Each rotor of a small toy quadcopter has a motor and a geared shaft side by side; this part holds both under the frame. Datum: rotor axis, x outward, heights from the floor.

- Motor: 7 x 16 mm can at x −5.4, front face at 20.5, warm in use. Its 3.8 mm pinion enters from below with it. Two leads leave inboard.
- Two bushes, 2.5 mm outside and 2 mm long, on the rotor axis: one ends at 13.3 below, the other at 22.4 above.
- Frame: an opening 11.6 mm wide. A 3 mm spigot at x 5.9 ends at 18.0, below a face at 18.8, and takes a 1.4 x 4 tapping screw from below. At x −12.4 another comes down through a face at 21.4.
- Leg: butts at 13.4 round the motor axis. Its two tabs, at ±y and 4.85 mm from that axis, have 2.1 mm wide windows topping out at 19.0. Its lead chute reaches 17.3 under the screw at x −12.4, and from x −13.3 it climbs inboard to 18.7 at x −14.3.

Loads: 5 N up from the leg, 0.2 N rotor lift. 800,000 a year.

The gears need their 5.4 mm centre distance, so motor and bushes sit in one rigid moulding. PA6 keeps its grip on a warm motor better than PP would.

- **Seats:** six flats, 6.91 mm across for the 7 mm can and 2.41 mm for the bushes. They crush on assembly and so take up moulding tolerance. Each bush stops on a shoulder.
- **Sleeve:** 9.6 mm outside, about 1.3 mm thick round the can but only 0.6 mm beside the lower bush, slit inboard for the leads.
- **Top plate:** 0.9 mm thick, with a 4.2 mm hole that passes the 3.8 mm pinion. It nearly fills the frame's opening and so sets the mount's angle.
- **Ears:** one on each side of the leg, so that a landing doesn't lever the mount out. The outer one slips over the spigot and holds the drive while the screws go in.
- **Barbs:** two, standing out 0.5 mm, for the leg's windows.

The part in CadQuery (millimetres):

```python
"""Motor mount."""

import math
import cadquery as cq

WALL = 0.9
DRAFT = 0.6
SLOPE = math.tan(math.radians(DRAFT))
CRUSH = 0.09  # interference on the flats of the seats for motor and bushes
PILOT_D, PILOT_DEPTH, CLEAR_D, SINK_D, BOSS_D, SINK_BOSS_D = 1.1, 3.8, 1.6, 2.9, 3, 4.3
MODULE = 0.3
GEAR_TEETH = 26
PINION_TEETH = 10
MOTOR_X = -MODULE * (GEAR_TEETH + PINION_TEETH) / 2
MOTOR_D = 7
MOTOR_FACE = 20.5
BUSH_D = 2.5
BUSH_L = 2
BUSH_PROUD = 0.1
LEG_TOP, MOUNT_TOP, HOUSING_TOP = 13.4, 21.4, 22.3
MOUNT_D, HOUSING_D, PINION_WAY_D, SHAFT_WAY_D = 9.6, 4, 4.2, 1.9
PLATE = ((-3, 4), (-1.5, 5.78), (2.2, 5.78), (3.7, 2.8))  # half outline of the mount's top plate, which clocks it in the frame's opening
PLATE_HOLE, PLATE_HOLE_D = (1.2, 3.6), 1.5
OUTER_SCREW_X, INNER_SCREW_X, OUTER_EAR_BOTTOM, INNER_EAR_BOTTOM = 5.9, -12.4, 14.4, 17.4
SPIGOT_D, SPIGOT_L = 3, 0.8  # the frame's spigot enters the mount's outer ear and holds it while the screws are driven
BARB_W, BARB_OUT, BARB_TOP, BARB_H = 1.8, 0.5, 18.8, 1.3
CRADLE_BOTTOM = 18.8  # the frame's face above the outer ear
SPIGOT_END = CRADLE_BOTTOM - SPIGOT_L
WIRE_WAY_W = 1.4


def section(*points):
    """A closed outline."""
    return cq.Workplane("XZ").polyline(points).close()


def turned(*points):
    """An outline of radii and heights, revolved about Z."""
    return section(*points).revolve(360, (0, 0, 0), (0, 1, 0))


def slab(width, *points):
    """An outline in XZ, extruded to both sides."""
    return section(*points).extrude(width / 2, both=True)


def post(d, root, tip):
    """A boss or a cored hole: d across at the height of its root, drafted toward its tip."""
    return turned((0, root), (d / 2, root), (d / 2 - abs(tip - root) * SLOPE, tip), (0, tip))


def pilot(mouth, way, depth=PILOT_DEPTH):
    """A tapping screw's cored hole with its lead-in, going up (1) or down (-1) from its mouth."""
    r = PILOT_D / 2
    return turned((0, mouth), (r + 0.2, mouth), (r, mouth + way * 0.3), (r, mouth + way * depth), (0, mouth + way * depth))


def crush_seat(d, mouth, floor):
    """A seat for a round part d across: a lead-in, and six flats that crush, with room between them."""
    way = math.copysign(1, floor - mouth)
    plane = cq.Workplane("XY", origin=(0, 0, mouth))
    flats = plane.polygon(6, (d - CRUSH) / math.cos(math.pi / 6)).extrude(floor - mouth)
    lead_in = turned((0, mouth), (d / 2 + 0.15, mouth), (d / 2 - 0.1, mouth + way * 0.45), (0, mouth + way * 0.45))
    return plane.circle(d / 2 + 0.03).extrude(floor - mouth).intersect(flats).union(lead_in)


def sink(seat, way, depth, clear_d=CLEAR_D, sink_d=SINK_D):
    """Clearance hole and counterbore for a screw whose head lies on the upper (1) or lower (-1) side of its seat."""
    far, near = seat - way * (WALL + 0.3), seat + way * depth
    return turned((0, far), (clear_d / 2, far), (clear_d / 2, seat), (sink_d / 2, seat), (sink_d / 2 + depth * SLOPE, near), (0, near))


def block(x0, x1, width, root, tip):
    """A rib or pocket from x0 to x1, drafted from the height of its root toward its tip."""
    plane = cq.Plane(origin=((x0 + x1) / 2, 0, root), xDir=(1, 0, 0), normal=(0, 0, tip - root))
    return cq.Workplane(plane).rect(abs(x1 - x0), width).extrude(abs(tip - root), taper=DRAFT)


def both_sides(half):
    return (*half, *((x, -y) for x, y in reversed(half)))


def mount_plate(bottom, top):
    return cq.Workplane("XY", origin=(0, 0, bottom)).polyline(both_sides(PLATE)).close().extrude(top - bottom)


def motor_seat():
    return crush_seat(MOTOR_D, LEG_TOP, MOTOR_FACE).union(post(PINION_WAY_D, MOTOR_FACE, MOUNT_TOP))


def shaft_way():
    """Each bush stops on a shoulder, and the shaft's collar or the gear keeps it there."""
    depth = BUSH_L - BUSH_PROUD
    return (
        post(SHAFT_WAY_D + 0.1, LEG_TOP + depth, HOUSING_TOP - depth)
        .union(crush_seat(BUSH_D, LEG_TOP, LEG_TOP + depth))
        .union(crush_seat(BUSH_D, HOUSING_TOP, HOUSING_TOP - depth))
    )


def make_motor_mount():
    r = MOUNT_D / 2
    plate = mount_plate(MOTOR_FACE, MOUNT_TOP).faces(">Z").edges("<Y or >Y").chamfer(0.35)
    barb = slab(BARB_W, (r - 0.4, BARB_TOP - BARB_H - 0.6), (r + BARB_OUT, BARB_TOP - 0.3), (r + BARB_OUT, BARB_TOP), (r - 0.4, BARB_TOP))
    mount = (
        turned((0, LEG_TOP), (r - 0.06, LEG_TOP), (r, BARB_TOP), (r, MOUNT_TOP - 0.3), (r - 0.3, MOUNT_TOP), (0, MOUNT_TOP))
        .union(barb.rotate((0, 0, 0), (0, 0, 1), 90))
        .union(barb.rotate((0, 0, 0), (0, 0, 1), 270))
        .translate((MOTOR_X, 0, 0))
        .union(plate)
        .union(post(HOUSING_D + 0.1, MOUNT_TOP, LEG_TOP))
        .union(post(HOUSING_D, MOUNT_TOP, HOUSING_TOP))
    )
    # Outer ear, screwed from below into the frame's spigot
    outer = (OUTER_SCREW_X, 0, 0)
    mount = (
        mount.union(block(1, PLATE[-1][0] + 0.3, 1.4, MOTOR_FACE + 0.1, OUTER_EAR_BOTTOM + 0.6))
        .union(block(2, OUTER_SCREW_X - 1, 1.3, CRADLE_BOTTOM, OUTER_EAR_BOTTOM + 0.6))
        .union(post(SINK_BOSS_D, CRADLE_BOTTOM, OUTER_EAR_BOTTOM).translate(outer))
        .cut(post(SPIGOT_D + 0.02, CRADLE_BOTTOM, SPIGOT_END).translate(outer))
        .cut(sink(SPIGOT_END - WALL, -1, 4).translate(outer))
    )
    # Inner ear, screwed from above
    inner = (INNER_SCREW_X, 0, 0)
    boss = turned((0, INNER_EAR_BOTTOM), (0.7, INNER_EAR_BOTTOM), (BOSS_D / 2, INNER_EAR_BOTTOM + 1), (BOSS_D / 2, MOUNT_TOP), (0, MOUNT_TOP))
    mount = (
        mount.union(block(INNER_SCREW_X, MOTOR_X - r + 0.8, 1.6, MOUNT_TOP - 0.4, INNER_EAR_BOTTOM))
        .union(boss.translate(inner))
        .cut(pilot(MOUNT_TOP, -1, 3.6).translate(inner))
    )
    # Seats for motor and bushes, and the slit that lets the leads out
    mount = (
        mount.cut(motor_seat().translate((MOTOR_X, 0, 0)))
        .cut(block(MOTOR_X - r - 1, MOTOR_X - 1, WIRE_WAY_W + 0.1, LEG_TOP - 0.1, INNER_EAR_BOTTOM - 1))
        .cut(shaft_way())
    )
    holes = cq.Workplane("XY", origin=(0, 0, MOUNT_TOP)).pushPoints(both_sides((PLATE_HOLE,))).circle(PLATE_HOLE_D / 2).extrude(-WALL)
    return mount.cut(holes)


result = make_motor_mount()
```
